We need a cross wall between the controls and the cells of a battery case. Coordinates: x from the case's middle, y back from its front face, z from the floor's underside.

- Floor 1.2 mm thick, with 4 mm locating holes at x ±150, y 63.5. Side walls 437.6 mm apart.
- Cell modules are lowered in from y 74.4 backward and must not catch on anything.
- A circuit board hangs on the wall's front, its back at y 62. Its M3 screws are at x -94, -22, 50, 122 and 194, z 58 and 156.
- A breaker 27 mm wide, centred on x -145.5, reaches back to y 62.5 and up to z 186.5. Its mounting reaches back to y 69.5, between z 128 and 164.
- A steel bar lies along the wall's top at z 172, from y 58 to 72, but only from y 64 between x -162 and -129, where it passes behind the breaker. M3 screws come down through it at y 63.5, x -99.5, -76.5, -18, 95 and 148.

The wall also ties the case's sides together. Dry indoor use; 3,000 a year.

The cells' side must stay smooth, so everything on this wall faces forward. Its rear face is at y 72, which leaves 2.4 mm to the modules and, in front, 1.3 mm to the breaker's mounting. All four flanges are bent toward the front.

It is 1.2 mm DC01, laser-cut and bent. The flanges are 14 mm deep, as wide as the bar that rests on the top one. The others are spot-welded to floor and side walls, which ties the sides together. Two 4 mm holes in the bottom flange match those in the floor for the welding jig.

Ten 4.2 mm holes take pressed-in standoffs that hold the board at y 62. Five more in the top flange take self-clinching M3 nuts under the bar's screws.

The breaker rises past the top flange, so I notch it there, 33 mm wide and back to y 64. That gives 3 mm at each side and 1.5 mm behind, and leaves 8 mm of flange.

The part in OpenSCAD (millimetres):

```openscad
// Bulkhead.

$fn = 96;

CLINCH_HOLE = 4.2;  // M3 shank
WIDTH = 440;
SHEET_T = 1.2;  // tray and inner sheets
STRAP_CORNER = 2;
BEND_R = 1.2;
RELIEF = 0.5;  // corner reliefs reach this far past the bends
INNER_W = WIDTH - 2 * SHEET_T;
JIG_HOLE = 4;
JIG_X = 150;  // the welding jig's pins pass through the floor and the bottom flange
BULKHEAD_Y = 72;  // its rear face
BULKHEAD_H = 172;  // its top
CROSS_BAR_W = 14;
CROSS_BAR_NECK = 8;
CROSS_BAR_NOTCH = 33;
CROSS_BAR_Y = BULKHEAD_Y - 8.5;  // its row of holes: nothing on it overhangs the cell bay
BULKHEAD_SADDLE_XS = [95, 148];  // two of the bar's screws, which hold cable saddles
BREAKER_X = -145.5;
HOLDER_SCREWS = 23;
FUSE_X = -88;  // middle of the fuse holder, which two of the bar's screws hold
HOLDER_XS = [for (s = [-1, 1]) FUSE_X + s * HOLDER_SCREWS / 2];
CABLE_POST_X = -18;
BMS_X = 50;
BMS_Z = 107;
BMS_HOLES = [for (x = [-144, -72, 0, 72, 144], y = [-49, 49]) [x, y]];
eps = 0.1;


// Section of a bent sheet: a web along x with its outer face at y = 0, and two flanges down to -depth.
module folded(width, depth, t = SHEET_T, r = BEND_R) {
    difference() {
        intersection() {
            translate([-width / 2, -depth]) square([width, depth]);
            offset(r = r + t) offset(delta = -r - t)
                translate([-width / 2, -2 * depth]) square([width, 2 * depth]);
        }
        offset(r = r) offset(delta = -r)
            translate([t - width / 2, -2 * depth]) square([width - 2 * t, 2 * depth - t]);
    }
}

// A wall across the tray, with four flanges bent forward from its face.
module pan(face_y, depth, top, t, width = INNER_W) {
    height = top - SHEET_T;
    corner = BEND_R + t + RELIEF;
    translate([0, face_y, SHEET_T + height / 2]) {
        rotate([0, 90, 0])
            linear_extrude(width - 2 * corner, center = true) folded(height, depth, t);
        linear_extrude(height - 2 * corner, center = true) folded(width, depth, t);
    }
}

module breaker_notch() {
    translate([BREAKER_X, BULKHEAD_Y - CROSS_BAR_NECK - CROSS_BAR_W / 2])
        offset(r = STRAP_CORNER) offset(delta = -STRAP_CORNER)
            square([CROSS_BAR_NOTCH, CROSS_BAR_W], center = true);
}

// Cutter through one sheet that lies on z = 0.
module hole(d) {
    translate([0, 0, -eps]) cylinder(d = d, h = SHEET_T + 2 * eps);
}


difference() {
    pan(BULKHEAD_Y, CROSS_BAR_W, BULKHEAD_H, SHEET_T);

    translate([0, 0, BULKHEAD_H - SHEET_T - eps])
        linear_extrude(SHEET_T + 2 * eps) breaker_notch();

    for (s = [-1, 1])
        translate([s * JIG_X, CROSS_BAR_Y, SHEET_T]) hole(JIG_HOLE);

    for (p = BMS_HOLES)
        translate([BMS_X + p[0], BULKHEAD_Y, BMS_Z + p[1]]) rotate([90, 0, 0]) hole(CLINCH_HOLE);

    for (x = concat(BULKHEAD_SADDLE_XS, [CABLE_POST_X], HOLDER_XS))
        translate([x, CROSS_BAR_Y, BULKHEAD_H - SHEET_T]) hole(CLINCH_HOLE);
}
```
